A latch protects the gears of an electric derailleur when it is knocked, and this spring keeps the latch shut. It sits on a plastic post, 9.1 mm at its foot, in a 14.4 mm round pocket with 11.7 mm of height. From the post's axis, in mm, a slot at the foot takes one end along the line from (-1.4, -5.7) to (-10.1, -3.6). The other end presses on a 3.6 mm steel peg at (-7, 11.4), which stands between 8.3 and 14.1 mm above the pocket's floor. The peg needs at least 100 N at rest and moves about 3 mm, against the spring, when the latch opens. Open to rain; 20,000 a year.

The force is high for so small a pocket, so the wire is square: 2 × 2 mm stainless spring steel 301. Round 2 mm wire would be 0.62 times as stiff and give about 70 N.

The coil has 4.5 turns with a mean diameter of 11.8 mm. It is 13.8 mm outside, 9.8 mm inside and 11.4 mm high, so it clears pocket, post and lid. A pitch of 2.1 mm keeps the turns from rubbing.

These are its sizes as fitted, and the program draws it so. It must be made to its free shape: the upper leg 48° further back, clockwise from above, with 4.36 turns and a mean diameter of 12.2 mm. A spring made as drawn would only touch the peg and not press on it.

Its rate is about 24 N mm a degree. Wound up by 48° when fitted, it gives 1.16 N m, or 114 N on the peg at 10.2 mm along the leg. The wire then bears about 910 MPa. Opening the latch adds some 16° and brings it to about 1,220 MPa.

Both legs are straight, 9 mm long in the slot and 14 mm long at the peg, so there is no tight bend to crack.

CAD program (CadQuery, mm):

```python
"""Saver spring, drawn as fitted: wound up by 48° from its free shape.

The origin is on the post's axis, at mid-wire of the lower leg, 1 mm above the pocket's floor; z points up.
"""

from math import acos, atan2, cos, degrees, dist, radians, sin
import cadquery as cq


def polar(r, angle, about=(0, 0)):
    return about[0] + r * cos(radians(angle)), about[1] + r * sin(radians(angle))


def bearing_of(a, b):
    return degrees(atan2(b[1] - a[1], b[0] - a[0]))


WIRE_CORNER = 0.3
DRIVE_T = 1.9
SPRING_AT = (-20, -9)
LEG_SCREW = (-28.8, -15.6)
TAIL_AT = (-27, 2.4)
SAVER_WIRE = 2
SAVER_R = 5.9
SAVER_PITCH = 2.1
TAIL_RIVET = (3.6, 3.6, 2.6, 5, DRIVE_T)
SAVER_FROM = bearing_of(SPRING_AT, LEG_SCREW) % 360 + degrees(acos((SAVER_R + SAVER_WIRE / 2 + 1.6) / dist(SPRING_AT, LEG_SCREW)))
SAVER_TO = bearing_of(SPRING_AT, TAIL_AT) - degrees(acos((SAVER_R + (SAVER_WIRE + TAIL_RIVET[1]) / 2) / dist(SPRING_AT, TAIL_AT))) + 5 * 360
SAVER_LEGS = (9, 14)


def wire_section(across, along):
    """A spring's wire, across its coil and along it."""
    return cq.Sketch().rect(across, along).vertices().fillet(WIRE_CORNER)


wire = (SAVER_WIRE, SAVER_WIRE)
radius = SAVER_R
start = SAVER_FROM
end = SAVER_TO
pitch = SAVER_PITCH

count = round((end - start) / 360)
turn = (end - start) / count
rise = pitch * turn / 360
coil = [
    cq.Wire.makeHelix(pitch, rise, radius)
    .rotate(cq.Vector(0, 0, 0), cq.Vector(0, 0, 1), start + k * turn)
    .translate(cq.Vector(0, 0, k * rise))
    .Edges()[0]
    for k in range(count)
]

# The legs run level, tangent to the coil in plan
foot = polar(radius, start)
head = polar(radius, end)
foot_tip = polar(SAVER_LEGS[0], start - 90, foot)
head_tip = polar(SAVER_LEGS[1], end + 90, head)
top = count * rise
line = cq.Wire.assembleEdges([
    cq.Edge.makeLine(cq.Vector(*foot_tip, 0), cq.Vector(*foot, 0)),
    *coil,
    cq.Edge.makeLine(cq.Vector(*head, top), cq.Vector(*head_tip, top)),
])

section_plane = cq.Plane(
    origin=(*foot_tip, 0),
    xDir=(*polar(1, start), 0),
    normal=(*polar(1, start + 90), 0),
)
result = (
    cq.Workplane(section_plane)
    .placeSketch(wire_section(*wire))
    .sweep(line, isFrenet=True, transition="transformed")
)
```
